Inside the motor's connection box, six live terminals have to stand clear of earthed metal. Zero is the top of two 8 mm bosses, tapped M4, at ±11.5 mm on the box's long centreline.

The terminals are brass hexagon screws M5 x 20, heads down, 8 mm across flats and 3.5 high. Put them in two rows of three, 23 mm apart both ways, because the connecting links must fit along a row and across. Electricians tighten the nuts with one spanner, so the screws mustn't turn.

Keep at least 5 mm of air from anything live to the bosses and their screws. Supply is 400 V. You have 80 x 55 mm between the wires and the earth point. Expect about 90 °C and some damp. 30,000 a year.

Nuts kept tight on a warm insulator call for a thermoset, since a thermoplastic would creep under them. I choose BMC, pressed from a weighed charge, in a block 68 x 44 x 11 mm with draft on every wall.

Each screw head sits in a hexagonal pocket 8.2 mm across flats, which stops it turning. Four millimetres of board lie above the head to take the clamping. The heads end 3.5 mm above the underside, so they never rest on metal.

The two fixing screws sit between the columns of terminals, in counterbores that take their heads below the surface. From the nearest nut or head to a fixing screw or boss there is at least 7 mm. A rib 2 mm high between the columns lengthens the path that damp and dirt would have to bridge.

The model, in CadQuery:

```python
"""Terminal board."""

import math

import cadquery as cq

BOTH = (-1, 1)
DRAFT = 1.5
CLEAR = {4: 4.5, 5: 5.5}  # ISO 273 holes
BOX_X = 65.5
BOARD_L, BOARD_W, BOARD_T, BOARD_SEAT, STUD_SEAT, STUD_PITCH = 68, 44, 11, 5, 7, 23
STUDS = [(i * STUD_PITCH, j * STUD_PITCH / 2) for j in BOTH for i in (-1, 0, 1)]
BOARD_BOLTS = [BOX_X + i * STUD_PITCH / 2 for i in BOTH]


def level(z):
    return cq.Workplane("XY", origin=(0, 0, z))


screws = [(x - BOX_X, 0) for x in BOARD_BOLTS]

outline = cq.Sketch().rect(BOARD_L, BOARD_W).vertices().fillet(4)
board = cq.Workplane("XY").placeSketch(outline).extrude(BOARD_T, taper=DRAFT)
ribs = level(BOARD_T).pushPoints(screws).rect(2.5, BOARD_W - 4).extrude(2, taper=5)  # creepage ribs

# pockets keep the studs' heads from turning; they widen by 1 degree towards the underside
pocket_flats = 2 * (4.1 + STUD_SEAT * math.tan(math.radians(1)))
pockets = (
    level(0)
    .pushPoints(STUDS)
    .polygon(6, pocket_flats / math.cos(math.radians(30)))
    .extrude(STUD_SEAT, taper=1)
)
stud_holes = level(STUD_SEAT).pushPoints(STUDS).circle(5.2 / 2).extrude(BOARD_T, taper=-1)

screw_seats = level(BOARD_SEAT).pushPoints(screws).circle(9.6 / 2).extrude(BOARD_T, taper=-1)
screw_holes = (
    level(0)
    .pushPoints(screws)
    .circle(CLEAR[4] / 2 + BOARD_SEAT * math.tan(math.radians(1)))
    .extrude(BOARD_SEAT, taper=1)
)

result = (
    board.union(ribs)
    .cut(pockets)
    .cut(stud_holes)
    .cut(screw_seats)
    .cut(screw_holes)
)
```
